A 10-inch display looks out of the front of a robot's hood. It must stay on the robot when the hood is lifted off, so it stands on the deck below. Datum: the deck's top face, on the robot's middle line.
- Display: 240 x 150 x 14 mm, 480 g, with four M4 threads on a 75 mm square and a socket block 32 x 14 x 6 mm in the middle of its back.
- The centre of its back lies 210 mm ahead of the robot's middle and 137 mm above the deck, leaning back 9.8 degrees.
- The deck has two M4 threads, 80 mm apart, 147 mm ahead of the middle.
- A camera and its holder fill the deck from 193 mm forward, up to 30 mm high. A circuit board ends 85 mm ahead.
- The hood's window pane is bowed: it stands 4 mm ahead of the display's face in the middle, and 1.4 mm at the display's corners.
- Knocks of 5 g.
- 300 a year.

Between the circuit board and the camera there is a free strip of deck, but the display hangs farther forward, above the camera. One sheet with two bends joins the two. Its foot lies on the deck from 136 to 162 mm ahead, a leg leans forward over the camera, and the plate behind the display leans back 9.8 degrees.

I use 5 mm aluminium, 110 mm wide, laser-cut and bent with 8 mm inside radii; no tool is needed for 300 a year. At 5 g the display pushes with 24 N, 137 mm above the deck, and the sheet's own 0.32 kg with 16 N, 76 mm above it: 4.5 N m. Across the foot's two 4.5 mm holes 101 mm of sheet remain, so the stress is 4,500 / (101 x 5² / 6) = 11 MPa, about 6% of yield.

The thickness is there for stiffness. A 2 mm sheet would be strong enough but too limber. Taken as a plain upright, it bends 24 x 137³ / (3 x 70,000 x 110 x 2³ / 12) = 4 mm at the display's middle and, with its tilt, 7 mm at the upper corners, where the pane is 1.4 mm away: at 5 g the display would strike the window. At 5 mm the sheet is 16 times as stiff. By the same sum the corners swing under 0.5 mm, and still under 1 mm with the sheet's own weight, the leg's slant and the foot's bending counted.

The screws are M4 x 10: through the 5 mm sheet they reach 5 mm into the deck, which is its full thickness, and 5 mm into the display.

A 50 mm hole in the middle of the screw square clears the socket block and lets the plugs in from behind.

The model, in CadQuery:

```python
"""Front display bracket.
The origin lies on the floor under the robot's middle. In the finished part x points to the rear, y up and z across the robot, and the deck's top face is at y = 625."""

import math
import cadquery as cq

CLEAR = {4: 4.5}
HULL = {280: 287, 630: 254, 980: 190}  # height: reach of the skin to the front
WALL = 3
SHELL_TOP = 628
FRONT_WINDOW_Z = 766
DECK_TOP = SHELL_TOP - WALL
SHEET, BEND_R = 5, 8  # thick for stiffness: in a knock the display must not reach the window
DISPLAY, DISPLAY_SETBACK, VESA, DISPLAY_BRACKET_W = (240, 150, 14), 9, 75, 110
HEEL, TOE = -168, -136
FOOT_SCREW_X, FOOT_SCREW_SPACING = -147, 80


def hull_front(z):
    return sum(HULL[a] * math.prod((z - b) / (a - b) for b in HULL if b != a) for a in HULL)


def sheet_outline(line, t):
    """The two sides of a sheet with sharp bends around its middle line: left and right."""
    ways = [(b - a).normalized() for a, b in zip(line, line[1:])]
    normals = [cq.Vector(-w.y, w.x, 0) for w in ways]
    mitres = [
        (m + n) * (t / 2 / (1 + m.dot(n)))
        for m, n in zip(normals[:1] + normals, normals + normals[-1:])
    ]
    left = [(p + m).toTuple() for p, m in zip(line, mitres)]
    right = [(p - m).toTuple() for p, m in zip(line, mitres)]
    return left, right


def edges_at(a, b):
    return cq.selectors.NearestToPointSelector(a) + cq.selectors.NearestToPointSelector(b)


# The window's plane: x across the robot, y up the wall, z outward
slope = (hull_front(FRONT_WINDOW_Z + 1) - hull_front(FRONT_WINDOW_Z - 1)) / 2
window = cq.Plane(
    origin=(-hull_front(FRONT_WINDOW_Z), FRONT_WINDOW_Z, 0),
    xDir=(0, 0, 1),
    normal=(-1, -slope, 0),
)

# The back of the display, where the bracket lies against it
display = cq.Plane(
    origin=window.toWorldCoords((0, 0, -DISPLAY_SETBACK - DISPLAY[2])),
    xDir=(0, 0, 1),
    normal=(-1, -slope, 0),
)

# The middle line of the bent sheet
reach = VESA / 2 + 16
line = [
    cq.Vector(TOE, DECK_TOP + SHEET / 2, 0),
    cq.Vector(HEEL, DECK_TOP + SHEET / 2, 0),
    display.toWorldCoords((0, -reach, -SHEET / 2)),
    display.toWorldCoords((0, reach, -SHEET / 2)),
]
outside, inside = sheet_outline(line, SHEET)

# Bent sheet
bracket = (
    cq.Workplane("XY")
    .polyline(outside + inside[::-1])
    .close()
    .extrude(DISPLAY_BRACKET_W / 2, both=True)
    .edges(edges_at(inside[1], inside[2]))
    .fillet(BEND_R)
    .edges(edges_at(outside[1], outside[2]))
    .fillet(BEND_R + SHEET)
)

# Display screws and the opening for the sockets
bracket = (
    bracket.copyWorkplane(cq.Workplane(display))
    .rect(VESA, VESA, forConstruction=True)
    .vertices()
    .hole(CLEAR[4])
    .copyWorkplane(cq.Workplane(display))
    .pushPoints([(0, 0)])
    .hole(50)
)

# Foot screws
result = (
    bracket.copyWorkplane(cq.Workplane("XZ", origin=(FOOT_SCREW_X, DECK_TOP, 0)))
    .pushPoints([(0, -FOOT_SCREW_SPACING / 2), (0, FOOT_SCREW_SPACING / 2)])
    .hole(CLEAR[4])
)
```
